This is the fixed part of a small outrunner motor on a quadcopter arm. It holds the stator and both bearings, and bolts to the arm.

Heights are from the arm pad's face. The pad is 4 mm thick, with holes for M3 x 8 screws from below at (±9.5, 0) and (0, ±8) mm; the one at (+9.5, 0) stays empty. Two 3 x 8 x 4 mm ball bearings sit with their outer faces at 0 and 19.5 mm. The stator has a 10 mm bore and lies from 7.5 to 17.5 mm. Its copper hangs down to 5.7 mm, outside a radius of 6.4 mm. The spinning ring is 28 mm across outside and starts at 6 mm.

Three 2 mm motor leads must get down to slots in the pad at radius 11.5 mm, on the diagonals, and cooling air must get in. The propeller pulls up with 5 N; peak torque is 0.105 N m. We build 16,000 a year, for dry outdoor use.

Bearing alignment decides the process: the part is round, so I turn it from 6061-T6 bar, then mill the vents and tap the holes.

Both bearing seats are 7.99 mm for a light press. Between them the bore steps down to 6.8 mm. The 5 N of thrust pushes the lower bearing's outer ring up against that step, so the press fit doesn't carry it.

The tube is 9.96 mm outside, leaving 0.02 mm a side for adhesive in the stator. Its wall over the upper seat is just under 1 mm. A 12 mm shoulder stops the stator at 7.5 mm and stays 0.4 mm inside the copper.

The flange is 28 mm across and 4 mm thick. The M3 x 8 screws fill its thread and end flush, and the ring clears it by 2 mm. Four curved vents, 4 mm wide at radius 11 mm, pass air; one also takes the leads. All four holes are tapped, though one stays empty.

The part in CadQuery (millimetres):

```python
"""Motor base."""

import math

import cadquery as cq

MOTOR_HOLES = ((-9.5, 0), (0, 8), (0, -8), (9.5, 0))  # 16/19 motor pattern; the last takes no screw
MOTOR_D, FLANGE_T, SHOULDER_D, TUBE_D, TUBE_TOP, STEP_D = 28, 4, 12, 9.96, 19.5, 6.8
BASE_VENT_R, BASE_VENT_W, BASE_VENT_ARC, BASE_CHAMFER, LEAD_IN = 11, 4, 32, 0.5, 0.3
BEARING_W = 4
SEAT_D = 7.99
STATOR_Z = 7.5


def arc_slot(radius, arc, width, height):
    """A curved slot round the origin, centred on +X."""
    a, w = math.radians(arc / 2), width / 2
    cos, sin = math.cos(a), math.sin(a)
    inner, outer = radius - w, radius + w
    tip_x, tip_y = radius * cos - w * sin, radius * sin + w * cos
    return (
        cq.Workplane("XY")
        .moveTo(inner * cos, -inner * sin)
        .threePointArc((inner, 0), (inner * cos, inner * sin))
        .threePointArc((tip_x, tip_y), (outer * cos, outer * sin))
        .threePointArc((outer, 0), (outer * cos, -outer * sin))
        .threePointArc((tip_x, -tip_y), (inner * cos, -inner * sin))
        .close()
        .extrude(height)
    )


def spun(corners):
    """The solid of an outline (radius, z) about Z."""
    return cq.Workplane("XZ").polyline(corners).close().revolve(360, (0, 0, 0), (0, 1, 0))


seat, step, c = SEAT_D / 2, STEP_D / 2, LEAD_IN
base = spun([(seat + c, 0), (MOTOR_D / 2 - c, 0), (MOTOR_D / 2, c), (MOTOR_D / 2, FLANGE_T - BASE_CHAMFER), (MOTOR_D / 2 - BASE_CHAMFER, FLANGE_T),
             (SHOULDER_D / 2, FLANGE_T), (SHOULDER_D / 2, STATOR_Z), (TUBE_D / 2, STATOR_Z), (TUBE_D / 2, TUBE_TOP - c), (TUBE_D / 2 - c, TUBE_TOP),
             (seat + c, TUBE_TOP), (seat, TUBE_TOP - c), (seat, TUBE_TOP - BEARING_W), (step, TUBE_TOP - BEARING_W), (step, BEARING_W), (seat, BEARING_W), (seat, c)])

vent = arc_slot(BASE_VENT_R, BASE_VENT_ARC, BASE_VENT_W, FLANGE_T)
for angle in (45, 135, 225, 315):
    base = base.cut(vent.rotate((0, 0, 0), (0, 0, 1), angle))

base = base.cut(cq.Workplane("XY").pushPoints(MOTOR_HOLES).circle(1.5).extrude(FLANGE_T))  # M3

result = base
```
